The front of a glider's instrument tube needs a closure that also houses the nose of a radiation detector.

Take the tube's front face as datum. The tube is 114.3 mm across. Inside it has a 105.5 mm land for 14 mm, then a lead-in to a 103 mm seal bore that runs to 40 mm deep. Four M4 countersunk screws come in radially, 8 mm behind the face, at 45° to the vertical. Seals are 3.5 mm cord.

The detector is 76 mm across and ends 116.5 mm ahead of the face. A foam pad, 8 mm thick, is squeezed to 5.5 in front of it. The detector's nose must be held sideways.

Outside is sea water at 2 MPa. Ten a year.

Pressing in at 2 MPa, the sea holds this closure on with π × 57.15² × 2 = 20.5 kN. A shoulder takes that on the tube's end face, at about 15 MPa. That is low enough for acetal, which needs no coating and can't corrode. It is turned from rod.

The spigot is 38 mm long and 102.8 mm across, with two O-ring grooves, 22.5 and 30 mm behind the face, beyond the tube's screw land and lead-in. Four blind M4 threads, 9 mm deep, stop short of the bore.

A 76.4 mm bore guides the detector and ends 122 mm ahead of the face, which leaves the foam its 5.5 mm. The floor is 15 mm thick: 1.24 × 2 × (38.2/15)² = 16 MPa. Outside, the cap tapers from the tube's diameter toward 102 mm and ends in an 8 mm radius.

CAD program (build123d, mm):

```python
"""Pod cap."""

import functools
import math
from typing import NamedTuple
from build123d import *

PITCH = {3: 0.5, 4: 0.7, 5: 0.8, 6: 1.0, 8: 1.25, 10: 1.5}
EDGE = 0.5  # lead-in chamfer
LAND_L = 14
POD_R = 57.15
POD_TUBE = (165, 1120)
POD_CAP_L = 137
POD_CAP_R = 51
POD_SEAL_R, POD_LAND_R, POD_SPIGOT, POD_SCREW_X, POD_GROOVES = 51.5, 52.75, 38, 8, (22.5, 30)  # radii of the tube's seal bore and screw land, length of the spigot, and how far the screws and grooves lie behind the tube's face
POD_GROOVE = (4.7, 2.7)
POD_UNIT_R = 38
POD_UNITS = (400, 210, 340)
POD_END_SEAT = 16
POD_PAD_ROOM = 5.5
POD_WEB = 36


class Drilled(NamedTuple):
    """One hole: where it starts, its direction, its drill or finished diameter, and its depth."""

    at: tuple
    along: tuple
    d: float
    depth: float
    kind: str = "drill"  # or "ream", "bore", or "flat" for a flat floor
    through: bool = False
    tap: float = 0
    pitch: float = 0
    tap_depth: float = 0
    sink: float = 0


class Round(float):
    """A corner radius in an outline; a plain number there is a chamfer."""


def directed(spots, along):
    return [(spot, along) for spot in spots] if along else spots


def tapped(thread, depth, spots, along=None, through=False):
    size, pitch = thread if isinstance(thread, tuple) else (thread, PITCH[thread])
    core = round((size - pitch) * 20) / 20
    return [Drilled(tuple(at), tuple(way), core, depth if through else depth + 2.5 * pitch, "drill", through, size, pitch, depth) for at, way in directed(spots, along)]


def polar(r, angle):
    """(y, z) at an angle from port toward the top."""
    return r * math.cos(math.radians(angle)), r * math.sin(math.radians(angle))


def circle(r, count, first=0):
    return [polar(r, first + 360 * k / count) for k in range(count)]


def radial(x, r, count, first=0):
    """Places and inward directions round the x axis."""
    return [((x, r * y, r * z), (0, -y, -z)) for y, z in circle(1, count, first)]


def outline(points, plane=Plane.XY):
    """A closed sketch through (u, v); a third entry chamfers or rounds that corner."""
    with BuildSketch() as sketch:
        with BuildLine():
            Polyline(*[p[:2] for p in points], close=True)
        make_face()
        for u, v, size in (p for p in points if len(p) == 3):
            corner = sketch.vertices().sort_by_distance((u, v, 0))[0]
            fillet(corner, float(size)) if isinstance(size, Round) else chamfer(corner, size)
    return plane * sketch.sketch


def groove(x, r, size):
    """The four corners of an O-ring groove, for an outline that runs toward +x."""
    width, depth = size
    return [(x - width / 2, r), (x - width / 2, r - depth), (x + width / 2, r - depth), (x + width / 2, r)]


@functools.cache
def cutter(d, depth, kind, through, tap, tap_depth, sink):
    """What a hole removes, down from z = 0."""
    r, end = d / 2, depth + (1 if through else 0)
    if tap:
        wall = [(tap / 2, 1), (tap / 2, -end)] if through else [(tap / 2, 1), (tap / 2, -tap_depth), (r, -tap_depth), (r, -end)]
    else:
        wall = [(sink / 2 + 1, 1), (r, r - sink / 2), (r, -end)] if sink else [(r, 1), (r, -end)]
    point = 0 if through or kind in ("flat", "bore") else r / math.tan(math.radians(59))
    return Solid.revolve(Face(Wire.make_polygon([(*polar(u, 40), v) for u, v in [(0, 1), *wall, (0, -end - point)]])), 360, Axis.Z)


def facing(at, along):
    """The place of a screw or cutter whose shank points that way."""
    return Location(Plane(origin=at, z_dir=-Vector(along)))


def drill(holes):
    """Cuts the holes out of the part being built, those of one size together."""
    for size in dict.fromkeys(h[2:] for h in holes):
        add([facing(h.at, h.along) * cutter(h.d, h.depth, h.kind, h.through, h.tap, h.tap_depth, h.sink) for h in holes if h[2:] == size], mode=Mode.SUBTRACT)


POD_SPIGOT_R, POD_SPIGOT_LAND_R, POD_SEAT_R = POD_SEAL_R - 0.1, POD_LAND_R - 0.15, POD_UNIT_R + 0.2
POD_SPIGOT_HOLES = tapped(4, 9, radial(-POD_SCREW_X, POD_SPIGOT_LAND_R, 4, 45))
POD_SPIGOT_LINE = [
    (-POD_SPIGOT, POD_SPIGOT_R - 0.8), (3 - POD_SPIGOT, POD_SPIGOT_R), *(p for x in POD_GROOVES[::-1] for p in groove(-x, POD_SPIGOT_R, POD_GROOVE)),
    (EDGE - LAND_L, POD_SPIGOT_R), (EDGE - LAND_L, POD_SPIGOT_LAND_R), (0, POD_SPIGOT_LAND_R), (0, POD_R),
]
POD_STACK_X = POD_TUBE[0] + POD_SPIGOT - POD_END_SEAT
POD_UNIT_GAP = POD_WEB + 2 * POD_PAD_ROOM
POD_CAP_FLOOR = POD_STACK_X + sum(POD_UNITS) + 2 * (POD_UNIT_GAP + POD_PAD_ROOM) - POD_TUBE[1]
holes = POD_SPIGOT_HOLES

with BuildPart() as cap:
    revolve(outline([*POD_SPIGOT_LINE, (POD_CAP_L, POD_CAP_R, Round(8)), (POD_CAP_L, 0), (POD_CAP_FLOOR, 0), (POD_CAP_FLOOR, POD_SEAT_R), (-POD_SPIGOT, POD_SEAT_R, EDGE)]), Axis.X)
    drill(holes)

result = cap.part
```
